This upright plate is the spine of the fixed lift column in a clean-room wafer robot, 200 a year. From the middle of its lower edge, it meets a cast stand behind, with holes for M8 at 206 mm to each side and heights of 141, 261, 381 and 501 mm; two parallel rails in front, 20 mm wide, at 150 mm to each side, with M5 holes at 60 mm pitch; two side posts with 40 mm feet that end at 220 mm; a floor plate at 0 and a top plate at 539 mm; a drag chain's angle, with two M4 holes at 66.2 mm to the left, seen from the front, and heights of 45 and 75 mm; and a ball screw's bracket, 46 mm wide, whose foot is at 422 mm. The screw pulls the bracket down with up to 4,000 N, and the stretched arm pushes each of four rail blocks sideways with 140 N m / (2 x 80 mm) = 0.9 kN.

Two rails that are not parallel would bind, so one machined plate carries both. It is milled from 6061-T6, with both rail seats cut in one set-up. Each seat is 1.5 mm deep over the full height and has a shoulder on its outer side, 160 mm from the middle, to set the rail against. The seat is 22 mm wide, so the rail stays 2 mm clear of the other edge.

The screw's bracket stands on a ledge of the same depth. At 4,000 N / (46 x 1.5 mm) = 58 MPa the ledge takes the pull, which then doesn't depend on the friction of four M6 screws. That pocket is 63 mm wide, so its 8.5 mm corner radii stay clear of the bracket.

At 12 mm thick, the plate gives the M8 screws a thread of more than their diameter. The heads of the post and bracket screws are sunk 6.5 mm into the back, which therefore lies flat on the stand. Floor and top plates are screwed into its edges with M5.

The model, in build123d:

```python
"""Fixed back plate."""

from dataclasses import dataclass
from build123d import *

FLANGE_ROOT = 43
FLANGE_SEAT = 34
COLUMN_HALF, COLUMN_H = 220, 539  # height between floor plate and top plate
BACK_T, WEB_T = 12, 14
WEB_MID = COLUMN_HALF - WEB_T / 2
POST_SCREW_Y, EDGE_SCREW_X = 197.5, -6.5
RAIL_W = 20
RAIL_H = 17.5
RAIL_PITCH = 60
RAIL_SINK = 8.5
RAIL_Z = 255
SCREW_TOP = 463
THRUST_SEAT = 19
BRACKET_Z = (455, SCREW_TOP + THRUST_SEAT)
FIXED_Z = 13
FIXED_FLOOR = 10
FIXED_TOP = 12
FIXED_RAIL = (-10.5, 150)
BRACKET_NECK = 23
HEEL_X, HEEL_Z = (-24, -10.5), 422  # the screw bracket's heel stands on a ledge in the back plate
RAM_BOSS_Y = 77
CHAIN_W = 38
CHAIN_OFF = 3
LOWER_CHAIN_AT = (-34, 35.2, 60)
UPPER_CHAIN_AT = (-50, 46, 112)
POCKET_R = 8.5
METRIC = {2: (0.4, 2.4, 4.4, 3.8, None, 1.5), 2.5: (0.45, 2.9, 5.5, 4.5, None, 2), 3: (0.5, 3.4, 6, 5.5, (5.7, 1.65), 2.5), 4: (0.7, 4.5, 8, 7, (7.6, 2.2), 3),
          5: (0.8, 5.5, 10, 8.5, (9.5, 2.75), 4), 6: (1, 6.6, 11, 10, (10.5, 3.3), 5), 8: (1.25, 9, 15, 13, (14, 4.4), 6)}
X = Vector(1, 0, 0)
Z = Vector(0, 0, 1)
CUT = Mode.SUBTRACT
SIDES = (-1, 1)


@dataclass
class Screws:
    """Like screws that enter at points along way; heads lie sink deep, and the thread begins grip behind the entry."""
    kind: str
    d: float
    length: float
    way: Vector
    points: list
    grip: float = 0
    sink: float = 0

    @property
    def name(self):
        return "Jack post" if self.kind == "Jack" else f"{self.kind} screw M{self.d}x{self.length}"

    def entries(self, at=Pos()):
        return [at * Plane(point, z_dir=-self.way).location for point in self.points]


def about(middle, size):
    return middle - size / 2, middle + size / 2


def pairs(places, z):
    """Places on both sides of y = 0."""
    return sorted({(x, side * y, z) for x, y in places for side in SIDES})


FIXED = Pos(0, 0, FIXED_Z)
LOWER_CHAIN = Pos(LOWER_CHAIN_AT)
STAND_BOLTS = Screws("Cap", 8, 45, -X, [(FLANGE_ROOT, side * 206, 514 - 120 * k) for side in SIDES for k in range(4)], FLANGE_ROOT, FLANGE_ROOT - FLANGE_SEAT)
FIXED_RIM = [(-87, WEB_MID), (-43, WEB_MID), *((EDGE_SCREW_X, y) for y in (43, 128, WEB_MID))]
FIXED_TOP_SCREWS = Screws("Cap", 5, 16, -Z, pairs(FIXED_RIM, COLUMN_H + FIXED_TOP), FIXED_TOP, 5.5)
FIXED_POST_SCREWS = Screws("Cap", 6, 20, -X, [(0, side * POST_SCREW_Y, 528 - 125 * k) for side in SIDES for k in range(5)], BACK_T, 6.5)
FIXED_FLOOR_SCREWS = Screws("Cap", 5, 12, Z, pairs(FIXED_RIM[:4], -FIXED_FLOOR), FIXED_FLOOR, 5.5)
RAIL_SCREWS = Screws("Cap", 5, 16, X, [(-RAIL_H, 0, RAIL_PITCH * k) for k in range(-4, 5)], RAIL_H, RAIL_SINK)
FIXED_BRACKET_SCREWS = Screws("Cap", 6, 16, -X, [(0, y, z) for y in (-13, 13) for z in (432, 475)], -HEEL_X[1], 6.5)
ANCHOR_SCREWS = Screws("Countersunk", 4, 16, -X, [(CHAIN_W / 2 + CHAIN_OFF + BACK_T, RAM_BOSS_Y - UPPER_CHAIN_AT[1], z) for z in (-15, 15)], BACK_T)


def block(x, y, z, mode=Mode.ADD, corner=0, along=Axis.Z):
    """A block over three spans, its edges along one axis rounded."""
    solid = Solid.make_box(*(max(s) - min(s) for s in (x, y, z)), Plane((min(x), min(y), min(z))))
    add(solid.fillet(corner, solid.edges().filter_by(along)) if corner else solid, mode=mode)


def drill(profile, places):
    """Holes of one profile (radius, depth) at places."""
    points = [(0, 0, -profile[0][1]), *((r, 0, -depth) for r, depth in profile), (0, 0, -profile[-1][1])]
    tool = Solid.revolve(Face(Wire.make_polygon(points)), 360, Axis.Z)
    add([tool.moved(place) for place in places], mode=CUT)


def clear(screws, *places):
    """Clearance holes, with their counterbores or countersinks."""
    r, bore, head = METRIC[screws.d][1] / 2, METRIC[screws.d][2] / 2, 1.12 * screws.d + screws.sink
    mouth = [(head, 0), (r, head - r)] if screws.kind == "Countersunk" else [(bore, 0), (bore, screws.sink), (r, screws.sink)] if screws.sink else [(r, 0)]
    drill([*mouth, (r, screws.grip)], [entry for at in places or [Pos()] for entry in screws.entries(at)])


def tap(screws, *places, through=0):
    """Tapped holes: through a wall of that thickness, or blind, the thread past the screw's tip and the core hole past the thread."""
    r, pitch = screws.d / 2, METRIC[screws.d][0]
    end = screws.sink + screws.length + 1.5 * pitch
    bottom = [(r, screws.grip + through)] if through else [(r, end), (r - pitch / 2, end), (r - pitch / 2, end + 2 * pitch)]
    drill([(r, screws.grip), *bottom], [entry for at in places or [Pos()] for entry in screws.entries(at)])


def rail_places(rail):
    return [Pos(rail[0], side * rail[1], RAIL_Z) for side in SIDES]


with BuildPart() as plate:
    block((-BACK_T, 0), (-COLUMN_HALF, COLUMN_HALF), (0, COLUMN_H))
    for side in SIDES:  # seats of the rails, with a shoulder on the outer side
        block((-BACK_T, FIXED_RAIL[0]), about(side * (FIXED_RAIL[1] - 1), RAIL_W + 2), (0, COLUMN_H), CUT)
    block(HEEL_X, about(0, 2 * (BRACKET_NECK + POCKET_R)), (HEEL_Z, BRACKET_Z[1] + 0.1), CUT, POCKET_R, Axis.X)
    tap(RAIL_SCREWS, *rail_places(FIXED_RAIL), through=BACK_T)
    tap(STAND_BOLTS, FIXED.inverse(), through=BACK_T)
    clear(FIXED_POST_SCREWS)
    clear(FIXED_BRACKET_SCREWS)
    clear(ANCHOR_SCREWS, LOWER_CHAIN)
    tap(FIXED_TOP_SCREWS)
    tap(FIXED_FLOOR_SCREWS)

result = plate.part
```
